Needed: an adapter between a rotary table's standard face and a clamping rail. Datum: table axis and face, in mm.

- Face: 65.00 pilot, 1.57 deep; 10-32 threads at radius 41.3, every 90°. The table's rim has radius 62.5.
- Rail: lies on top, 205.5 x 86, centred at (3, 16). M4 threads in its underside at x -64 and 76, y -22 and 54. It must come off without disturbing the plate.
- Two 7 mm bushes, 83.5 apart about x 6, touch the rail's edge at y -27 to square it.
- Two M10 accessory screws at y -55.2, and two 6.6 mm free holes at y 77.2, each pair at x 6 ± 23.75.
- The fixed motor block lies 1.8 below the face, and a cable tie beyond radius 112 lies 0.8 below it, but the tie's head, beyond radius 125, stands 0.1 above the face; turning parts stay within radius 150.

It carries 890 N at 63.5 from the axis. Volume: 300 a year.

The rail must come off alone, so its screws enter from below. All four heads lie outside the table's rim, the nearest by 0.7 mm, where a key can reach them. They are countersunk, because they pass only 1.8 mm above the motor block.

The plate is a 152.4 mm square of 6.35 mm aluminium centred at (6, 11), large enough to take in all the holes. Its furthest corner stays within 120 mm of the axis, short of the cable tie's head.

A 64.96 mm spigot, 1.3 mm deep, centres it in the pilot without touching bottom. A 40 mm bore continues the opening through the table. Three 10-32 screws hold it, countersunk 0.1 mm below the top so that the rail lies flat over them.

Spigot, bore and outline are milled in one setting from below, then the top is faced and drilled. The bush holes are 6.98 mm for a press fit. The M10 threads get only about 6 mm of metal, so they suit light accessories.

The part in build123d (millimetres):

```python
"""Plate."""

import math
from collections import namedtuple
from build123d import *

def polar(radius, angles):
    return [(radius * math.cos(math.radians(a)), radius * math.sin(math.radians(a))) for a in angles]


Thread = namedtuple("Thread", "d pitch core clear")
M4 = Thread(4, 0.7, 3.3, 4.5)
M10 = Thread(10, 1.5, 8.5, 11)
UNF_10 = Thread(4.83, 0.794, 4, 5.3)  # 10-32 UNF
FLAT_HEAD = {M4: (8.96, 90, 2.5), UNF_10: (10.4, 82, 3.18)}  # ISO 10642, ASME B18.3: diameter, angle, key
HEAD_SUNK = 0.1  # countersunk heads lie this far under their face
EDGE = 0.3  # broken edges
LEAD_IN = 0.5
SLIP = 0.02  # taken off the spigot's radius
PILOT_D = 65  # payload face: 2.5590 in pilot, 10-32 UNF on a 3.25 in circle
PAYLOAD_R = 82.55 / 2
PAYLOAD_HOLES = polar(PAYLOAD_R, range(0, 360, 90))
PLATE_W = 152.4
PLATE_T = 6.35
PLATE_CORNER = 2.5
PLATE_X, PLATE_Y = 6, 11  # its middle, from the table's axis
SPIGOT_D = PILOT_D - 2 * SLIP
SPIGOT_H = 1.3
PLATE_BORE = 40
PLATE_SCREWS = PAYLOAD_HOLES[:3]  # those that lie under the rail
EDGE_HOLE_PITCH = 47.5
EDGE_HOLE_IN = 10
OPEN_HOLES, BUTTON_HOLES = ([(PLATE_X + a * EDGE_HOLE_PITCH / 2, PLATE_Y + b * (PLATE_W / 2 - EDGE_HOLE_IN)) for a in (-1, 1)] for b in (1, -1))
OPEN_HOLE_D = 6.6
OPEN_SINK_D = 8.6
BUSH = (4, 7, 8)  # bore, outside, length; they square the rail on the plate
BUSH_SEAT_D = BUSH[1] - 0.02
BUSH_PITCH = 83.5
RAIL_W = 86
RAIL_Y = 16
RAIL_SCREW_AT = 38
RAIL_SCREW_PITCH = 140
RAIL_SCREWS = [(PLATE_X + a * RAIL_SCREW_PITCH / 2, RAIL_Y + b * RAIL_SCREW_AT) for a, b in ((1, 1), (-1, 1), (-1, -1), (1, -1))]
BUSH_HOLES = [(PLATE_X + side * BUSH_PITCH / 2, RAIL_Y - RAIL_W / 2 - BUSH[1] / 2) for side in (-1, 1)]


def countersink_d(thread):
    head, angle, _ = FLAT_HEAD[thread]
    return head + 2 * HEAD_SUNK * math.tan(math.radians(angle / 2))


def face_at(z, up=1):
    """A level face that looks up or down, with the piece's own x."""
    return Plane((0, 0, z), (1, 0, 0), (0, 0, up))


HIGH = (Align.CENTER, Align.CENTER, Align.MAX)

with BuildPart() as plate:
    with BuildSketch() as square:
        with Locations((PLATE_X, PLATE_Y)):
            Rectangle(PLATE_W, PLATE_W)
        chamfer(square.vertices(), PLATE_CORNER)
    extrude(amount=PLATE_T)
    chamfer(plate.edges().filter_by(Plane.XY), EDGE)
    Cylinder(SPIGOT_D / 2, SPIGOT_H, align=HIGH)
    chamfer(plate.edges().group_by(Axis.Z)[0], LEAD_IN)
    Hole(PLATE_BORE / 2)
    with Locations(face_at(PLATE_T)):
        with Locations(*OPEN_HOLES):
            CounterSinkHole(OPEN_HOLE_D / 2, OPEN_SINK_D / 2, counter_sink_angle=90)
        with Locations(*BUTTON_HOLES):
            Hole(M10.d / 2)
        with Locations(*BUSH_HOLES):
            CounterSinkHole(BUSH_SEAT_D / 2, BUSH[1] / 2 + EDGE, counter_sink_angle=90)
        with Locations(*PLATE_SCREWS):
            CounterSinkHole(UNF_10.clear / 2, countersink_d(UNF_10) / 2, counter_sink_angle=FLAT_HEAD[UNF_10][1])
    with Locations(*[Location((x, y, 0), (180, 0, 0)) for x, y in RAIL_SCREWS]):
        CounterSinkHole(M4.clear / 2, countersink_d(M4) / 2, counter_sink_angle=FLAT_HEAD[M4][1])

result = plate.part
```
